This plug closes the front end of a camera crane's levelling rod and connects its tube to a threaded stud.

Interfaces, from the tube's end face:
- Tube: drawn aluminium, 22 mm outside, 2 mm wall. It can be drilled to suit.
- Stud: M10 steel, on the rod's axis. Its end reaches 20 mm into the tube.
- A thin M10 jam nut, 16 mm across flats, is tightened against the plug with up to 10 N·m. Its near face stands 4 mm outside the tube.

Loads: the rod pushes with up to 700 N along its axis and is not pulled in use. The plug must not turn or fall out when the rod is handled.

Number needed: 60 a year.

Since the rod only pushes, the load can pass straight from shoulder to tube end, with no need for welding or glue. The plug is turned from 6061 bar and left bare.

Its head is 20 mm across and 4 mm thick, which stays inside the tube's outline. It bears on a ring from 18 to 20 mm diameter: 700/60 = 12 MPa. The spigot is 17.7 mm, since a drawn tube's bore is not exact, and 50 mm long, so it sits straight.

The M10 thread is 28 mm deep for the 24 mm of stud it takes.

A 4 mm cross hole, 41 mm inside, takes a spring pin through tube and plug. It lies about 8 mm beyond the tip of the threaded hole, in solid metal. Tightening the jam nut puts 10/0.0177 = 565 N on each side of the pin, or 71 MPa on the 2 mm tube wall.

CAD program (OpenSCAD, mm):

```openscad
// Front plug.

$fn = 96;

PITCH = 1.5;  // of an M10 thread
PLUG_PLAY = 0.3;  // of a plug in a drawn tube
ROD_D = 22;
ROD_WALL = 2;
ROD_PLUG_IN = 50;
ROD_PLUG_PIN = 41;
FRONT_PLUG_OUT = 4;
LEAD_IN = 1;
eps = 0.01;

// A blind thread down from z = 0, with its core hole three pitches deeper.
module tap(m, depth) {
    core = m - PITCH;
    deep = depth + 3 * PITCH;
    tip = core / 2 / tan(59);
    rotate_extrude()
        polygon([
            [0, -deep - tip],
            [core / 2, -deep],
            [core / 2, -depth],
            [m / 2, -depth],
            [m / 2, eps],
            [0, eps]
        ]);
}

// Its shoulder meets the tube's end at z = 0.
module rod_plug(out) {
    spigot = ROD_D - 2 * ROD_WALL - PLUG_PLAY;
    body = ROD_D - 2;
    difference() {
        rotate_extrude()
            polygon([
                [0, -ROD_PLUG_IN],
                [spigot / 2 - LEAD_IN, -ROD_PLUG_IN],
                [spigot / 2, -ROD_PLUG_IN + LEAD_IN],
                [spigot / 2, 0],
                [body / 2, 0],
                [body / 2, out - LEAD_IN],
                [body / 2 - LEAD_IN, out],
                [0, out]
            ]);
        translate([0, 0, out])
            tap(10, 28);
        translate([0, 0, -ROD_PLUG_PIN])
            rotate([90, 0, 0])
                cylinder(d = 4, h = ROD_D, center = true);
    }
}

rod_plug(FRONT_PLUG_OUT);
```
